- Job: when someone leans on a front corner of a floor robot, this foot meets the floor after about 5 degrees and keeps the robot from going over. One stands on each side.
- It hangs 12 above the level floor, 224 from the robot's centreline and about 13 ahead of a vertical steel wall.
- The wall's front face starts 60 above the floor. A deck's underside meets it at 157.
- A rubber flap and its clamping strip lie on the wall up to 82 above the floor and stand 3 proud.
- A side brush's bristle tips come to 22 ahead of the wall.
- Load: 350 N upward, with a drag of 175 N fore and aft if the robot rolls on.
- Indoor floors that must not be scratched.
- 2,000 a year.

It is a hook in one plane, so I laser-cut it from 6 mm S235 with no bend and weld it to both deck and wall.

Above the flap's strip it is 20 wide and reaches the wall. At 88 it steps forward by 6, which leaves 3 to the strip, and the leg below is 14 wide. Its front edge stays 2 short of the bristles. The foot is a full 7 mm radius, so it slides instead of digging in. Without a shoe it would still scratch the floor, which the job forbids: under 350 N the narrow edge soon wears through its powder coat, and bare steel drags. So the steel ends at 15 above the floor, and a polyethylene shoe (PE-UHMW) makes up the 12. The shoe is a piece of its own, 3 thick below and all round, so 20 by 12 outside, with a pocket that fits the steel. The floor pushes it straight onto the foot; a 4 mm spring pin, 10 long, goes through the hole in the foot and only keeps the shoe from dropping off. In front the shoe stands 1 further out than the bristles come, so it reaches up to 30 and no higher, which keeps it under their tips. Behind, it leaves 2 to the flap, whose strip ends higher up.

The drag bends it most at the step: 175 N x 76 mm on a section of 6 by 14 gives about 68 MPa. Sideways the sheet is weaker, and that counts: the robot steers with its two drive wheels, whose axle lies 285 behind the foot, so a turn drags the foot sideways. The full 175 N then give 158 MPa, and with 4 MPa from the upward load that is 162 MPa, against the yield of S235, 235 MPa. A 5 mm sheet would come to 228 MPa and 5 more, which is practically the yield. It is powder-coated with the frame, with the pin's hole plugged, and the shoe goes on afterwards.

The part in build123d (millimetres):

```python
"""Tip skid. Hangs from deck and wall behind a side brush, and meets the floor when a front corner is pressed down by 5 degrees.
A polyethylene shoe, 3 thick, is pinned on its foot; it is a piece of its own and isn't drawn here.
The floor is z = 0 and forward is -x; the wall's front face is x = -272, and y = 0 is the middle of the sheet."""

import math
from build123d import *

sin, cos, tan = (lambda angle, f=f: f(math.radians(angle)) for f in (math.sin, math.cos, math.tan))
SKID_AT = (-285, 15)  # the steel's lower end; the shoe reaches down to 12
SKID_W = 14
SKID_T = 6
SHOE_PIN_D = 4
PLATE = 3
DECK_Z = 160
HOOD_LINE = [(-272, 60), (-272, 170), (-222, 222)]
FLAP_Z = {"Front": 72, "Cross": 54, "Side": 50}


def wire(corners, plane=Plane.XY, height=0):
    """The closed outline, at a height over the plane."""
    points = [plane.from_local_coords((c[0], c[1], height)) for c in corners]
    ends, edges = [], []
    for k, (corner, p) in enumerate(zip(corners, points)):
        a, b = (points[k - 1] - p).normalized(), (points[(k + 1) % len(points)] - p).normalized()
        r, half = corner[2] if len(corner) > 2 else 0, a.get_angle(b) / 2
        ends.append((p + a * (r / tan(half)), p + (a + b).normalized() * (r / sin(half) - r), p + b * (r / tan(half))) if r else (p,))
    for here, after in zip(ends, ends[1:] + ends[:1]):
        edges += [Edge.make_three_point_arc(*here)] if len(here) > 1 else []
        edges += [Edge.make_line(here[-1], after[0])] if (here[-1] - after[0]).length > 1e-5 else []
    return Wire(edges)


def face(corners, plane=Plane.XY, height=0):
    return Face(wire(corners, plane, height))


def prism(corners, low, high, plane=Plane.XY):
    return Solid.extrude(face(corners, plane, low), plane.z_dir * (high - low))


(x, z), wall, top, step = SKID_AT, HOOD_LINE[0][0], DECK_Z - PLATE, FLAP_Z["Front"] + 16
front, rear = x - SKID_W / 2, x + SKID_W / 2
with BuildPart() as skid:
    add(prism([(front, z, SKID_W / 2), (rear, z, SKID_W / 2), (rear, step, 3), (wall, step + 7), (wall, top), (front, top)], -SKID_T / 2, SKID_T / 2, Plane.XZ))
    add(Solid.make_cylinder(SHOE_PIN_D / 2, 2 * SKID_T, Plane((x, SKID_T, z + SKID_W / 2), (1, 0, 0), (0, -1, 0))), mode=Mode.SUBTRACT)  # for the shoe's pin

result = skid.part
```
